- One link of a toy robot's track; 38 identical links form a loop, and a child joins them without tools.
- Pitch under pull: 6.3 mm.
- The sprocket (16 teeth, root radius 7.43 mm) and the wheels (24 teeth) take a 1.6 mm round bar in every second gap. Teeth are 3.7 mm wide, centred on the track.
- The robot's side stands 12.1 mm from the track's middle.
- Worst pull: a clutch slips at 0.12 N m on the sprocket's 8.23 mm pitch radius, so 15 N.
- The links must not part while running round a wheel, and should find their way back if they run aside in a turn.
- Runs dry on tables and floors.
- 3.8 million a year.

At 3.8 million a year the link must be one piece with no separate pin. Acetal suits it: it springs, and it slides on itself without grease.

One end carries the 1.6 mm bar, the other two hooks with 1.8 mm eyes. The bar snaps through a 1.45 mm mouth while the links stand at a right angle. Once they are straight, the next link's 4.8 mm tread overlaps the hooks by 1.1 mm and keeps them captive.

Each hook is 1.8 mm wide and 0.95 mm thick over the eye. Half of 15 N acts 1.4 mm from the middle of that section, giving about 42 MPa in bending and pull, below acetal's yield of some 60.

The cheeks stand 4.1 mm apart, 0.2 mm clear of each side of the teeth, and flare by 0.35 mm per side to lead a tooth in. The tread is 20 mm wide with five holes. Combs from both sides form the hooks, eight links to a shot.

CAD program (FreeCAD, mm):

```python
"""Track link. Across the track x, along it y from the bar to the hooks, outward z."""

import FreeCAD as App
import Part
from FreeCAD import Vector

PLAY = 0.1  # half the gap between a link's waist and the next link's rounded end
LINK_PITCH = 6.3  # two teeth of module 1
TREAD_L, TREAD_W = 20.0, 4.8  # it covers the hooks of the link before, so that they stay captive round a wheel
TREAD_FROM, TREAD_TO = 1.8, 4.0  # over the line of the bars
TREAD_HOLE, TREAD_HOLE_PITCH = 3.0, 3.9
TREAD_NOTCH = (1.8, 1.2, 1.0)
LINK_BAR, LINK_EYE, LINK_MOUTH = 1.6, 1.8, 1.45
LINK_FLARE, LINK_LEAD = (0.3, 1.0), 0.35  # lead-in of a hook's mouth (each side, deep), and of the cheeks for the teeth
LINK_END_R = 1.85
EYE_Y = (LINK_PITCH - LINK_EYE + LINK_BAR) / 2  # a pulled bar lies at the far side of the eye, one pitch from the next
LINK_INNER, LINK_OUTER = 2.05, 3.15  # cheeks of the bar end and of the hook end, from the middle
LINK_CHEEK, LINK_HOOK = 0.9, 1.8

half, waist = LINK_PITCH / 2, LINK_PITCH / 2 - LINK_END_R - 2 * PLAY


def prism(points, along):
    return Part.Face(Part.makePolygon(points + points[:1])).extrude(along)


def cheek(end, x, width):
    r = LINK_END_R
    a, b = Vector(x, 0, -r), Vector(x, end * half, -r)
    c, d = Vector(x, end * half, r), Vector(x, 0, r)
    outline = Part.Wire([
        Part.makeLine(a, b),
        Part.Arc(b, Vector(x, end * (half + r), 0), c).toShape(),
        Part.makeLine(c, d),
        Part.makeLine(d, a),
    ])
    return Part.Face(outline).extrude(Vector(width, 0, 0))


tread = Part.makeBox(TREAD_L, TREAD_W, TREAD_TO - TREAD_FROM, Vector(-TREAD_L / 2, -TREAD_W / 2, TREAD_FROM))
for n in range(-2, 3):
    tread = tread.cut(Part.makeCylinder(TREAD_HOLE / 2, TREAD_TO, Vector(n * TREAD_HOLE_PITCH, 0, TREAD_FROM)))
notch_w, notch_h, notch_d = TREAD_NOTCH
for x in (-TREAD_L / 2, TREAD_L / 2 - notch_d):
    tread = tread.cut(Part.makeBox(notch_d, notch_w, notch_h, Vector(x, -notch_w / 2, TREAD_FROM)))

hook = cheek(1, LINK_OUTER, LINK_HOOK)
hook = hook.cut(Part.makeCylinder(LINK_EYE / 2, LINK_HOOK, Vector(LINK_OUTER, EYE_Y, 0), Vector(1, 0, 0)))
jaw = [(LINK_MOUTH / 2, 0), (LINK_MOUTH / 2, LINK_FLARE[1] - LINK_END_R), (LINK_MOUTH / 2 + LINK_FLARE[0], -LINK_END_R)]
mouth = [(-y, z) for y, z in jaw] + jaw[::-1]
hook = hook.cut(prism([Vector(LINK_OUTER, EYE_Y + y, z) for y, z in mouth], Vector(LINK_HOOK, 0, 0)))

middle = Part.makeBox(LINK_OUTER + LINK_HOOK - LINK_INNER, 2 * waist, 2 * LINK_END_R,
                      Vector(LINK_INNER, -waist, -LINK_END_R))
flank = middle.multiFuse([cheek(-1, LINK_INNER, LINK_CHEEK), hook]).removeSplitter()
link = tread.multiFuse([flank, flank.mirror(Vector(0, 0, 0), Vector(1, 0, 0))]).removeSplitter()

low, high = -LINK_END_R, LINK_FLARE[1] - LINK_END_R
lead = [(-LINK_INNER - LINK_LEAD, low), (LINK_INNER + LINK_LEAD, low), (LINK_INNER, high), (-LINK_INNER, high)]
link = link.cut(prism([Vector(x, -LINK_PITCH, z) for x, z in lead], Vector(0, 2 * LINK_PITCH, 0)))

bar_end = LINK_OUTER + LINK_HOOK
bar = Part.makeCylinder(LINK_BAR / 2, 2 * bar_end, Vector(-bar_end, -half, 0), Vector(1, 0, 0))

result = link.fuse(bar).removeSplitter()
Part.show(result)
```
